A pair of these levers on a circuit breaker's 20 mm steel main shaft works each outer pole, moving a 5 mm thick insulating link through an 8 mm pin. With the shaft's axis as datum, the pin lies 26 mm out, 72° below the rearward horizontal when the contacts are open, and swings up 55° to close them; there the link lies level and pushes forwards with 1.05 kN, 525 N on each lever. The pair leaves 5.4 mm for the link and the pin grips 13.6 mm; the case wall begins 18 mm behind the axis, with a window 23 mm wide that reaches from 36 mm below the axis to 8 mm above it. Over 10,000 operations the joint gets grease only, and 12,000 levers are needed a year.

The lever is welded to the shaft, so it is laser-cut from S355, which welds well. At 4 mm thick, two levers and the 5.4 mm gap make 13.4 mm, which leaves the pin 0.2 mm of play.

Closed, the pin stands 17° below the horizontal, so the link's force passes 26 x sin 17° = 7.6 mm from the axis. Each lever then turns the shaft with only 4 N m; most of the load goes straight into the shaft. The pin presses on its hole with 525 / (8 x 4) = 16 MPa.

The hub is 31 mm across. That leaves 5.4 mm round the 20.1 mm bore and 2.5 mm to the case wall. From there the lever tapers to a 16 mm eye, so its upper flank enters the window 6.6 mm above the axis. Parallel flanks would reach 10.7 mm and hit the window's edge at 8 mm.

The 8.05 mm pin hole is reamed after welding, because the heat can pull a pair out of line. Zinc plating comes last.

The model, in build123d:

```python
"""Pole crank."""

import math
from functools import cache
from build123d import *

O = (0, 0)


def polar(r, angle, about=O):
    return (about[0] + r * math.cos(math.radians(angle)), about[1] + r * math.sin(math.radians(angle)))


def bearing(a, b):
    return math.degrees(math.atan2(b[1] - a[1], b[0] - a[0]))


def seen_from(origin, point):
    return (point[0] - origin[0], point[1] - origin[1])


MAIN_AT = (132, 222)
MAIN_D = 20
OUTER_LINK_T = 4
PIN_D = 8
EYE_R = 9
POLE_CRANK, POLE_CRANK_OPEN = 26, -72
POLE_PIN = polar(POLE_CRANK, POLE_CRANK_OPEN, MAIN_AT)
PLANES = {"X": Plane.YZ, "Y": Plane.XZ, "Z": Plane.XY}
WAYS = {"X": Vector(1, 0, 0), "Y": Vector(0, 1, 0), "Z": Vector(0, 0, 1)}


def discs(d, centres=(O,)):
    with BuildSketch(mode=Mode.PRIVATE) as sketch:
        with Locations(*centres):
            Circle(d / 2)
    return sketch.sketch


def web(*eyes):
    """The outline of a lever: eyes (centre, radius) in a row, each joined to the next by tangents."""
    with BuildSketch(mode=Mode.PRIVATE) as sketch:
        for (a, ra), (b, rb) in zip(eyes, eyes[1:]):
            way, flare = bearing(a, b), math.degrees(math.acos((ra - rb) / math.dist(a, b)))
            with BuildLine():
                back = ThreePointArc(polar(ra, way + flare, a), polar(ra, way + 180, a), polar(ra, way - flare, a))
                nose = ThreePointArc(polar(rb, way - flare, b), polar(rb, way, b), polar(rb, way + flare, b))
                Line(back @ 1, nose @ 0)
                Line(nose @ 1, back @ 0)
            make_face()
    return sketch.sketch


def pad(axis, start, end, sketches, draft=0, mode=Mode.ADD):
    """Extrudes sketches along an axis from start to end; with draft they narrow toward the end."""
    way = WAYS[axis] * math.copysign(1, end - start)
    place = Location(WAYS[axis] * start) * PLANES[axis].location
    faces = [face.moved(place) for sketch in (sketches if isinstance(sketches, list) else [sketches]) for face in sketch.faces()]
    extrude([face if face.normal_at().dot(way) > 0 else -face for face in faces], abs(end - start), dir=way, taper=draft, mode=mode)


def pocket(axis, start, end, sketches, draft=0):
    pad(axis, start, end, sketches, draft, Mode.SUBTRACT)


def holes(axis, start, end, d, centres=(O,), draft=0):
    pocket(axis, start, end, discs(d, centres), draft)


def crank(*pins, bore=PIN_D + 0.05, eye=EYE_R):
    eyes = [seen_from(MAIN_AT, pin) for pin in pins]
    with BuildPart() as part:
        pad("X", -OUTER_LINK_T / 2, OUTER_LINK_T / 2, [web((O, 15.5), (at, eye)) for at in eyes])
        holes("X", -OUTER_LINK_T, OUTER_LINK_T, MAIN_D + 0.1)
        holes("X", -OUTER_LINK_T, OUTER_LINK_T, bore, eyes)
    return part.part


@cache
def make_pole_crank():
    return crank(POLE_PIN, eye=8)


result = make_pole_crank()
```
